Design the piston that joins a ball nut to the hollow rod of an electric cylinder and guides both along the barrel. z = 0 is the nut's shoulder, and z rises toward the rod.

- Nut: nose threaded M35 × 1.5, 14 mm long. A 20 mm screw passes through.
- Rod: end threaded M32 × 1.5, seated at z = 25 mm.
- Barrel: 50 mm bore. The piston runs on PTFE tape, 15 wide and 1.55 mm thick.
- A steel key along the barrel is 8 mm wide, its inner face 22 mm from the axis. It stops the piston turning.
- A ring magnet, 36 × 42 × 4 mm, sits on the piston with its lower face at z = 39.8 mm. A collar on the rod's thread closes it in at z = 44 mm.
- Grease for the screw comes through the key.
- Peak thrust 11.5 kN, with 18 N m of turning moment.
- Neither thread may work loose.
- 180 a year.

Two threads, a guide and a magnet seat share one axis, so the piston is turned from 6061-T6; the keyway is then milled. Anodising protects the faces that slide.

It is 44 mm long and 49 mm across. The nut's thread goes in 18 mm and the rod's 19 mm, with a 7 mm web between them, bored 25 mm for the screw. The tape's groove, 46.8 mm across, brings the tape to 49.9 mm in the 50 mm bore. The thinnest section under thrust lies between this groove and the nut thread's relief: 11.5 kN / 715 mm² = 16 MPa.

The keyway is 8.2 mm wide. At 18 N m the key presses with about 790 N on some 68 mm² of flank, or 12 MPa.

At the rod's end a 35.9 mm step, 4.2 mm long, carries the 4 mm magnet, so the collar bears on the step and does not crush it. Two M5 set screws lock the threads. A 3 mm hole leads grease from the keyway through the web.

The model, in CadQuery:

```python
"""Piston."""

import cadquery as cq

BORE = 50
GUIDE_W, GUIDE_T, GUIDE_IN, GUIDE_PLAY = 8, 5, 22, 0.2  # key against turning: its inner face from the axis
NUT_M = 35
PISTON_D, PISTON_L, PISTON_BORE, PISTON_GROOVE = 49, 44, 25, 46.8
NUT_SEAT, ROD_SEAT, SEAT_RELIEF = 18, 19, 3  # depths of the piston's two threaded bores; relief at their ends
STRIP_Z = 14
STRIP_W = 15
MAGNET_SEAT = (35.9, 4.2)
MAGNET_Z = PISTON_L - MAGNET_SEAT[1]
GRUB_ZS, GREASE_WAY = (7, 34), 21.5  # the grease way meets the grease hole in the key when the rod is 217.5 out
ROD_D = 32


def half_section(points):
    """The sketch of a turned shape, from (diameter, z)."""
    return cq.Workplane("XZ").polyline([(d / 2, z) for d, z in points]).close()


def ring_section(bore, outside, z0, z1):
    return half_section([(bore, z0), (outside, z0), (outside, z1), (bore, z1)])


seat, step = PISTON_L - ROD_SEAT, MAGNET_SEAT[0]
piston = half_section([
    (NUT_M + 1, 0), (PISTON_D - 2, 0), (PISTON_D, 1), (PISTON_D, MAGNET_Z - 1), (PISTON_D - 2, MAGNET_Z),
    (step, MAGNET_Z), (step, PISTON_L - 0.3), (step - 0.6, PISTON_L),
    (ROD_D + 1, PISTON_L), (ROD_D, PISTON_L - 0.5), (ROD_D, seat),
    (PISTON_BORE, seat), (PISTON_BORE, NUT_SEAT), (NUT_M, NUT_SEAT), (NUT_M, 0.5),
]).revolve(360, (0, 0, 0), (0, 1, 0))  # M35 x 1.5 for the ball nut, M32 x 1.5 for the rod
for m, z in ((NUT_M, NUT_SEAT - SEAT_RELIEF), (ROD_D, seat)):
    piston = piston.cut(ring_section(PISTON_BORE, m + 0.5, z, z + SEAT_RELIEF).revolve(360, (0, 0, 0), (0, 1, 0)))
piston = piston.cut(ring_section(PISTON_GROOVE, BORE, STRIP_Z, STRIP_Z + STRIP_W).revolve(360, (0, 0, 0), (0, 1, 0)))
piston = piston.cut(
    cq.Workplane("XY", origin=(0, GUIDE_IN - 0.5, 0))
    .box(GUIDE_W + GUIDE_PLAY, GUIDE_T, PISTON_L, centered=(True, False, False))
)
piston = piston.cut(cq.Workplane("XZ").center(0, GREASE_WAY).circle(1.5).extrude(-BORE))
piston = piston.cut(cq.Workplane("XZ").pushPoints([(0, z) for z in GRUB_ZS]).circle(2.5).extrude(BORE))  # M5

result = piston
```
